We need the plates that carry the fingers of a model arm's claw, one on each side of the wrist.

Take the wrist bolt as datum, with x to the rear and y up; the fingers are toward −x.
- Wrist bolt: M4 at (0, 0).
- Wrist pin: 3 mm, at (−27, −2.75). It must stop the plate from turning on the bolt.
- Finger bolt: M4 at (−47, −15). Both fingers turn on it, and a hard squeeze loads it with at most 70 N, shared by the two plates.
- Platform: 4 mm thick, lies on the plates with its underside at y 1.5, from x −39 to −5. Two M2 x 8 screws with washers come down through it into each plate, at x −34 and −13.5. They need square nuts, 4 mm across and 1.2 high.
- Flat plates lie against both faces and can close any pocket.

Two per arm, so 10,000 a year. Keep it light.

Bolt and pin, 27 mm apart, lock the plate to the wrist without glue. From there it has to reach forward and down to the finger bolt. A flat profile does that, so I laser-cut it from 4 mm birch plywood.

A strip 8.5 mm deep runs under the platform and supports it. From its front end an arm widens into a boss of 8.5 mm radius round the finger bolt. Behind the platform the wrist boss rises to y 7, with its front edge 0.2 mm from the platform's rear.

The M2 screws enter the top edge through slits, 4.4 mm deep. Each nut slides sideways into a pocket under 2 mm of wood, and the neighbouring plates then shut it in. The pocket is 0.2 mm larger than the nut, so its sides keep the nut from turning.

The bolt holes are 4.3 mm. The pin's hole is 3.1 mm, closer, because that pin sets the fingers' angle.

The part in FreeCAD (millimetres):

```python
"""Palm plate."""

import math
import FreeCAD as App
import Part
from FreeCAD import Vector


def polar(radius, angle):
    return Vector(radius * math.cos(math.radians(angle)), radius * math.sin(math.radians(angle)), 0)


def heading(way):
    return math.degrees(math.atan2(way.y, way.x))


THIN = 4
PLAY = 0.2  # of a nut in its pocket, and between the wrist boss and the platform
HOLE = {2: 2.9, 2.5: 2.9, 3: 3.3, 4: 4.3, 5: 5.3}  # the beam cuts clean holes down to 0.7 of the thickness
SQUARE_NUT = (4, 1.2)  # DIN 562 M2: across, height
PIN_HOLE = 3.1
PALM_TOP, PALM_BOTTOM, PALM_R = 1.5, -7, 7.5
PLATFORM_FRONT, PLATFORM_REAR = -39, -5
PLATFORM_SCREWS = (-34, -13.5)
WRIST_PIN = Vector(-27, (PALM_TOP + PALM_BOTTOM) / 2, 0)  # keeps the plate from turning on the wrist bolt
FINGER_PIVOT = Vector(-47, -15, 0)
FINGER_R = 8.5
CORNER_R = 6.5


def hole(diameter, centre):
    return Part.makeCylinder(diameter / 2, THIN + 2, centre - Vector(0, 0, 1))


def t_slot(size, mouth, depth, lip):
    """A slit for a screw that enters the edge at mouth, and a pocket for its nut behind a lip."""
    x, y = mouth
    flats, height = SQUARE_NUT
    slit, pocket = size + 0.3, flats + PLAY
    return [
        Part.makeBox(slit, depth + 1, THIN + 2, Vector(x - slit / 2, y - depth, -1)),
        Part.makeBox(pocket, height + PLAY, THIN + 2, Vector(x - pocket / 2, y - lip - height - PLAY, -1)),
    ]


PLATFORM_LIP, PLATFORM_SLIT = 2, 4.4

# the arm to the finger pivot: two tangents to the boss
front = Vector(PLATFORM_FRONT + 1, PALM_TOP, 0)
under = Vector(PLATFORM_FRONT + 13, PALM_BOTTOM, 0)
to_front, to_under = front - FINGER_PIVOT, under - FINGER_PIVOT
start = heading(to_front) + math.degrees(math.acos(FINGER_R / to_front.Length))
end = heading(to_under) - math.degrees(math.acos(FINGER_R / to_under.Length)) + 360
boss = [FINGER_PIVOT + polar(FINGER_R, a) for a in (start, (start + end) / 2, end)]

# a strip under the platform with a boss round the wrist bolt
back = PLATFORM_REAR + PLAY
low = Vector(PALM_R - CORNER_R, PALM_BOTTOM + CORNER_R, 0)
high = Vector(PALM_R - CORNER_R, -PALM_BOTTOM - CORNER_R, 0)
low_corner = [low + polar(CORNER_R, a) for a in (-90, -45, 0)]
high_corner = [high + polar(CORNER_R, a) for a in (0, 45, 90)]
back_top = Vector(back, -PALM_BOTTOM, 0)
back_bottom = Vector(back, PALM_TOP, 0)

outline = Part.Wire([
    Part.makeLine(front, boss[0]),
    Part.Arc(*boss).toShape(),
    Part.makeLine(boss[2], under),
    Part.makeLine(under, low_corner[0]),
    Part.Arc(*low_corner).toShape(),
    Part.makeLine(low_corner[2], high_corner[0]),
    Part.Arc(*high_corner).toShape(),
    Part.makeLine(high_corner[2], back_top),
    Part.makeLine(back_top, back_bottom),
    Part.makeLine(back_bottom, front),
])
plate = Part.Face(outline).extrude(Vector(0, 0, THIN))

cuts = [hole(HOLE[4], Vector(0, 0, 0)), hole(HOLE[4], FINGER_PIVOT), hole(PIN_HOLE, WRIST_PIN)]
for x in PLATFORM_SCREWS:
    cuts += t_slot(2, (x, PALM_TOP), PLATFORM_SLIT, PLATFORM_LIP)

result = plate.cut(cuts).removeSplitter()
Part.show(result)
```
